The operator's finger pushes this button to reset a tripped motor starter with the cover shut. Datum: the cover's outer face, z outward, in mm.

It works inside a round collar whose rim is at z 14. The collar's bore is 30.9 at the rim and 30.5 at a shoulder at z 4. Below this a 24 bore goes down to a spigot with its top at z −11.

The push goes to an 8 mm steel rod. At z −2.5 the rod steps down to an M6 × 1 thread that ends at z 11.5. A return spring, 16 outside and 14 inside, presses up on the button at z 12.5 with 7 N at rest.

A push takes 6 mm and at most 25 N. The relay behind must end it, never the collar, with at least 1 mm in hand. The front is hosed. Quantity: 4,000 a year.

Stroke fixes the button's underside. Its rim lies at z 11.5, 7.5 mm above the collar's shoulder, so a 6 mm push leaves 1.5 mm and the relay ends it. The head is 30 mm across, which leaves about 0.25 mm at each side where the collar is narrowest.

A 12.5 mm stem runs down through the 14 mm spring to the rod's step at z −2.5. The finger's force therefore goes from plastic to steel face to face: 25 N / 22 mm² = 1.1 MPa. Even at 7.5 mm of travel the stem ends 1 mm above the spigot.

The M6 thread is 15 mm deep and blind. The rod ends 1 mm short of its floor, so the step seats first, and no hole shows in the 2.5 mm top. Polycarbonate V0 is injection moulded on a core that unscrews from the thread, which saves tapping each piece.

The part in FreeCAD (millimetres):

```python
"""Reset button."""

import math

import FreeCAD as App
import Part
from FreeCAD import Vector

DRAFT = 1
RESET_GAP, BAR_STROKE = 2, 4
RESET_STROKE = RESET_GAP + BAR_STROKE
BUTTON_STROKE = RESET_STROKE + 1.5  # the relay ends the push, not the bezel
BEZEL_SHOULDER = 4
BUTTON_TOP = 15
BUTTON_UNDER = 12.5
ROD_SHOULDER = -2.5
ROD_THREAD = 6


def post(d, z0, z1, draft=DRAFT):
    """Makes a round post from z0 to z1, narrowing by the draft."""
    height = abs(z1 - z0)
    end_radius = d / 2 - height * math.tan(math.radians(draft))
    direction = Vector(0, 0, 1 if z1 > z0 else -1)
    return Part.makeCone(d / 2, end_radius, height, Vector(0, 0, z0), direction)


def top_edges(part):
    return [e for e in part.Edges if abs(e.CenterOfMass.z - part.BoundBox.ZMax) < 1e-4]


skirt = BEZEL_SHOULDER + BUTTON_STROKE
part = post(30, skirt, BUTTON_TOP)
part = part.makeFillet(1.5, top_edges(part))
part = part.cut(post(26, skirt, BUTTON_UNDER))
part = part.fuse(post(12.5, BUTTON_UNDER, ROD_SHOULDER)).removeSplitter()
part = part.cut(
    Part.makeCylinder(ROD_THREAD / 2, BUTTON_UNDER - ROD_SHOULDER, Vector(0, 0, ROD_SHOULDER))
)

result = part
Part.show(result)
```
